This is the turning body of a wok stirrer's head, directly above the food. Origin: spindle axis at the underside of a fixed Ø184 lid; z up.

- Spindle Ø20 with a 6 × 6 × 22 key, shoulder at z −42; peak torque 45 N·m.
- Fixed gear: tip radius 44.25, teeth z −32 to −16, lowest point z −37.
- Planet gear: axis at (−60, 0), tip radius 18.75, same teeth. Its shaft leaves downward, Ø18, through an 18 × 28 × 7 lip seal and two 32 × 9 bearings with 6 mm between them. The upper bearing's top is at z −42.
- Scraper foot: flat against z −76, M8 at (32, 36) and (60, 36), opposite the planet.
- Hub cap: Ø38, flat against z −76 round the spindle's axis, with a 29 × 2 O-ring in its face; an M6 screw in the spindle's end holds it.

A rubber V-ring on the outside must seal against the lid. Steam, hot fat, washing. 300 a year.

Grease must stay in and food out, so the carrier is a closed cup round both gears. The planet reaches 60 + 18.75 = 78.75 mm, which sets the inside at Ø160. With a 4 mm wall the cup is Ø168, and the rim stops 1 mm under the lid for the V-ring to bridge. The spindle's bore and keyway run through the floor, and the hub cap closes both: its O-ring starts at radius 14.5 mm, outside the keyway's corners at 13.1 mm.

The floor is 34 mm thick: 24 mm for bearings and spacer, 8 for the seal and a 2 mm lip below it. That also leaves room for the scraper's M8 threads, 17 mm deep.

6061-T6 keeps weight off the arm. The key is its hardest load: 45 / 0.010 = 4,500 N on 2.5 × 16 mm is 112 MPa, under half the alloy's yield.

The cup is turned, then the planet's stepped seats are bored on the mill and the keyway is broached. Two M4 threads beside the upper bearing take a retainer, because warm aluminium loosens its grip on steel rings.

The model, in build123d:

```python
"""Carrier. The head's turning cup, with the planet's two 6002 seats and its lip seal

Here z = 0 lies 14 mm above the lid's underside: take 14 from the brief's heights.
"""

import math
from build123d import *

MODULE = 1.5
SUN_TEETH = 57
PLANET_TEETH = 23
ORBIT = MODULE * (SUN_TEETH + PLANET_TEETH) / 2
SPINDLE_D = 20
PLANET_BEARINGS = (-80, -65)
CARRIER_D, CARRIER_Z = 168, (-90, -56, -15)  # underside, floor and rim
RETAINER_HOLES = [(0, -23), (0, 23)]
SCRAPER_HOLES = [(32, 36), (60, 36)]
PITCH = {3: 0.5, 4: 0.7, 5: 0.8, 6: 1, 8: 1.25, 10: 1.5}
BLIND = 15
TIGHT = 0.015
TOP = Plane.XY
FRONT = Plane.XZ
CUT, ALL = Mode.SUBTRACT, (-2000, 2000)


def shifted(spots, by):
    return [(u + by[0], v + by[1]) for u, v in spots]


def span(middle, size):
    return middle - size / 2, middle + size / 2


def outline(points):
    """A sketch through corners (u, v), or (u, v, radius) where they are rounded."""
    ends, edges = [], []
    for k, point in enumerate(points):
        p, before, after = (Vector(q[0], q[1]) for q in (point, points[k - 1], points[(k + 1) % len(points)]))
        if len(point) < 3 or not point[2]:
            ends.append((p, p))
            continue
        a, b = (before - p).normalized(), (after - p).normalized()
        half = math.acos(a.dot(b)) / 2
        reach = point[2] / math.tan(half)
        ends.append((p + a * reach, p + b * reach))
        edges.append(Edge.make_three_point_arc(ends[-1][0], p + (a + b).normalized() * (point[2] / math.sin(half) - point[2]), ends[-1][1]))
    edges += [Edge.make_line(ends[k - 1][1], ends[k][0]) for k in range(len(ends)) if (ends[k - 1][1] - ends[k][0]).length > 1e-6]
    return Face(Wire.combine(edges)[0])


def block(x, y, z, mode=Mode.ADD):
    with Locations((min(x), min(y), min(z))):
        Box(*(abs(b - a) for a, b in (x, y, z)), align=Align.MIN, mode=mode)


def rods(plane, spots, d, limits, mode=Mode.ADD):
    with Locations(*[plane.location * Pos(u, v, sum(limits) / 2) for u, v in spots]):
        Cylinder(d / 2, abs(limits[1] - limits[0]), mode=mode)


def holes(plane, spots, d, limits=ALL):
    rods(plane, spots, d, limits, CUT)


def tapped(plane, spots, d, mouth, depth):
    """Blind threads from mouth, depth along the plane's normal, over three pitches of drilled hole."""
    holes(plane, spots, d, (mouth, mouth + depth))
    holes(plane, spots, d - PITCH[d], (mouth, mouth + depth + math.copysign(3 * PITCH[d], depth)))


def turned(profile, plane=TOP, mode=Mode.ADD):
    """Revolves a half section, given as (radius, height) corners or as a sketch, about the plane's normal."""
    sketch = outline(profile) if isinstance(profile, list) else profile
    revolve(plane.location * (FRONT * sketch), Axis(plane.origin, plane.z_dir), mode=mode)


def key_depth(key):
    return {5: 3, 6: 3.5, 8: 4, 10: 5}[key[0]]


def keyway_top(d, key):
    return d / 2 - key_depth(key) + key[1] + 0.3


SPINDLE_KEY = (6, 6, 22)


def carrier_blank():
    (low, floor, rim), r, bore = CARRIER_Z, CARRIER_D / 2, SPINDLE_D / 2
    return [(bore, low), (r - 4, low), (r, low + 4), (r, rim), (r - 4, rim), (r - 4, floor), (bore + 0.5, floor), (bore, floor - 0.5)]


PLANET_SEATS = ((20, CARRIER_Z[0]), (28, PLANET_BEARINGS[0] - 8), (32 - TIGHT, PLANET_BEARINGS[0]))  # diameter and floor: way out, seal, bearings

with BuildPart() as carrier:
    turned(carrier_blank())
    block((0, keyway_top(SPINDLE_D, SPINDLE_KEY)), span(0, SPINDLE_KEY[0]), ALL, CUT)
    for d, z in PLANET_SEATS:
        holes(TOP, [(-ORBIT, 0)], d, (z, CARRIER_Z[1]))
    tapped(TOP, SCRAPER_HOLES, 8, CARRIER_Z[0], BLIND + 2)
    tapped(TOP, shifted(RETAINER_HOLES, (-ORBIT, 0)), 4, CARRIER_Z[1], -BLIND)

result = carrier.part
```
